A cover for the opening in a robot's back, which also holds the torso shell to the mast and carries the controls. Datum: its centre, seen from behind; x right, z up, mm.

- The torso's opening is 112 × 164 with 20 corners; M5 inserts sit at (±60, ±88), on a flat 148 × 204.
- Two stays from the mast end at the panel's inner face at (0, 4) and (0, −26), with M6 threads.
- A 66 square loudspeaker, cone 58 across, goes behind (0, 47), with M3 screws on a 53 square.
- The emergency stop, for a 22.3 hole, has a 40 head; the power switch needs a 23 hole and has a 26 bezel. Both snap or clamp on thin sheet, below the stays.

The torso is nylon. It stands on a waist 256 below the datum and may grow 0.8 %. Staff hit the stop in a hurry. 200 a year, painted to match.

The torso grows and the mast doesn't, so the panel must let one move past the other. At this height the shell may rise 256 × 0.8 % = 2 mm. The stays' screws therefore sit in upright slots, 12.6 × 6.6 mm, with 3 mm each way. The torso's screws have 7 mm holes for M5, 1 mm of play all round; the panel slides up with the shell, which grows 0.9 mm over the 106 mm from the panel's middle to each screw.

The sheet is 5052 aluminium, 1.9 mm, laser-cut, deburred and painted. Switch and stop button are made for such thin sheet. At 140 × 196 mm with 12 mm corners it laps the opening by 14 to 16 mm and keeps 4 mm inside the torso's flat.

The loudspeaker sits at the top, behind seven slots 4 mm wide that fill a 56 mm circle. Stop and switch lie side by side below, at (34, −48) and (−34, −48), which leaves room for a hand on the stop. Painted to match, the panel alone would lack the yellow ground that an emergency stop should have. A yellow plastic disc, 55 mm across with a 22.3 mm hole, therefore lies under the stop's collar and shows 7.5 mm all round the 40 mm head. It is self-adhesive and 0.5 mm thick, so the stop clamps 2.4 mm in all. Even at the end of the slot, the middle of the lower stay's screw stays 11 mm from the disc's edge, which leaves room for an 18 mm washer. The disc is a separate piece, stuck on after painting; the model below is the panel alone.

The model, in FreeCAD:

```python
"""Back panel, lying flat. The origin is its centre, on the inner face; seen from behind, x is right and y is up (the brief's z), and z points outward."""

import math
import FreeCAD as App
import Part
from FreeCAD import Vector

SIDES = (1, -1)  # right, left
CLEAR = {3: 3.4, 4: 4.5, 5: 5.5, 6: 6.6, 8: 9}  # clearance holes for M3 to M8 screws
THIN_T = 1.9
STAYS = (1152, 1122)  # heights above the floor, like PANEL_Z
STAY_SLOT = 12.6
PANEL = (140, 196, 12)
PANEL_SCREWS = (120, 176)
PANEL_Z = 1148
PANEL_HOLE = 7  # wide, to let the torso swell
SPEAKER_AT, SPEAKER_HOLES, STOP_AT, SWITCH_AT = (0, 47), 53, (34, -48), (-34, -48)
STOP_HOLE = 22.3  # a yellow disc, 55 across, is stuck on round it after painting
SWITCH_HOLE = 23
GRILLE_D = 56
GRILLE_SLOT = 4
GRILLE_PITCH = 7


def grid(dx, dy, x=0, y=0):
    """The four corners of a rectangle about (x, y)."""
    return [(x + i * dx / 2, y + j * dy / 2) for j in (-1, 1) for i in SIDES]


SPEAKER_SCREWS = grid(SPEAKER_HOLES, SPEAKER_HOLES, *SPEAKER_AT)


def holes(size, points):
    return [Part.makeCylinder(size / 2, THIN_T, Vector(x, y, 0)) for x, y in points]


def slot(length, width, x, y, rotation=0):
    """A round-ended slot, length overall, centred on (x, y)."""
    r = width / 2
    a = length / 2 - r
    wire = Part.Wire([
        Part.LineSegment(Vector(-a, -r, 0), Vector(a, -r, 0)).toShape(),
        Part.Arc(Vector(a, -r, 0), Vector(a + r, 0, 0), Vector(a, r, 0)).toShape(),
        Part.LineSegment(Vector(a, r, 0), Vector(-a, r, 0)).toShape(),
        Part.Arc(Vector(-a, r, 0), Vector(-a - r, 0, 0), Vector(-a, -r, 0)).toShape(),
    ])
    solid = Part.Face(wire).extrude(Vector(0, 0, THIN_T))
    solid.rotate(Vector(0, 0, 0), Vector(0, 0, 1), rotation)
    solid.translate(Vector(x, y, 0))
    return solid


def plain_plate(size, thickness):
    width, height, radius = size
    plate = Part.makeBox(width, height, thickness, Vector(-width / 2, -height / 2, 0))
    corners = [e for e in plate.Edges if e.BoundBox.ZLength > thickness / 2]
    return plate.makeFillet(radius, corners)


cuts = holes(PANEL_HOLE, grid(*PANEL_SCREWS))
cuts += holes(CLEAR[3], SPEAKER_SCREWS)
cuts += holes(STOP_HOLE, [STOP_AT])
cuts += holes(SWITCH_HOLE, [SWITCH_AT])
cuts += [slot(STAY_SLOT, CLEAR[6], 0, z - PANEL_Z, rotation=90) for z in STAYS]
for k in range(-3, 4):  # speaker grille
    length = round(2 * math.sqrt((GRILLE_D / 2) ** 2 - (k * GRILLE_PITCH) ** 2))
    cuts.append(slot(length, GRILLE_SLOT, SPEAKER_AT[0], SPEAKER_AT[1] + k * GRILLE_PITCH))

result = plain_plate(PANEL, THIN_T).cut(cuts)
Part.show(result)
```
